Please design the fixed pin on which an anchor winch's intermediate gear turns. Datum: the outer face of a 3 mm steel wall.

The pin goes in a 10 mm hole, which has a 90° countersink to 12.6 mm on the inner side. A drum runs 2.5 mm from that inner side and flexes towards it under load, so nothing may stand proud there. Outside, the gear is 19.5 mm long with a 10 mm bronze bush in its bore. It wants about 0.5 mm of end float, with its inner end roughly 2 mm off the wall. A standard 8 mm E-clip, 1 mm thick, keeps it on. Tooth forces are 1,110 N at 7.5 mm from the wall and 420 N at 17.6 mm. Greased, salt air, 10,000 a year.

Nothing may project inside, which rules out a nut or a screw head. The pin is riveted instead: its tail swells tight in the hole and fills the countersink flush.

Outside, an 18 mm collar, 1.6 mm high, bears on the wall and steadies the pin against tipping. It also sets the gear's distance from the wall. From collar to clip groove there are 20 mm, so the 19.5 mm gear has its 0.5 mm float. The groove is 8 mm across, with 3 mm of pin from its inner edge to the end.

The running diameter is 9.9 mm, for the 10 mm bush. If both tooth forces pulled the same way, the moment at the wall would be 1,110 × 7.5 + 420 × 17.6 = 15.7 N m, or about 165 MPa, so that is the upper limit.

Collar and shank suit cold heading in 316 stainless, which also work-hardens the metal and needs no coating.

The model, in OpenSCAD:

```openscad
// Spindle.

$fn = 96;

SHEET = 3;
PLAY = 0.1;
SPINDLE_D = 10;
SPINDLE_L = 20;
SPINDLE_COLLAR = [18, 1.6];
SPINDLE_CLIP = [8, 16, 1];
PIN_END = 3;
RIVET_RIM = 1.3;

riveted = true;
eps = 0.01;

// How long a pin's tail is before it is set.
function rivet_tail(d) =
    (SHEET * pow(d, 2) + pow(RIVET_RIM, 2) * (2 * d + 4 * RIVET_RIM / 3)) / pow(d - PLAY, 2);

module groove(d, clip) {
    difference() {
        cylinder(r = d, h = clip[2] + 0.05);
        translate([0, 0, -eps])
            cylinder(d = clip[0], h = clip[2] + 0.05 + 2 * eps);
    }
}

module tail(d) {
    if (riveted) {
        translate([0, 0, -SHEET]) {
            cylinder(d = d, h = SHEET + eps);
            cylinder(r1 = d / 2 + RIVET_RIM, r2 = d / 2, h = RIVET_RIM);
        }
    } else {
        translate([0, 0, -rivet_tail(d)])
            cylinder(d = d - PLAY, h = rivet_tail(d) + eps);
    }
}

module pin(d, length, collar, high, clip) {
    difference() {
        union() {
            cylinder(d = collar, h = high);
            cylinder(d = d - PLAY, h = high + length + PIN_END);
        }
        translate([0, 0, high + length])
            groove(d, clip);
    }
    tail(d);
}

pin(SPINDLE_D, SPINDLE_L, SPINDLE_COLLAR[0], SPINDLE_COLLAR[1], SPINDLE_CLIP);
```
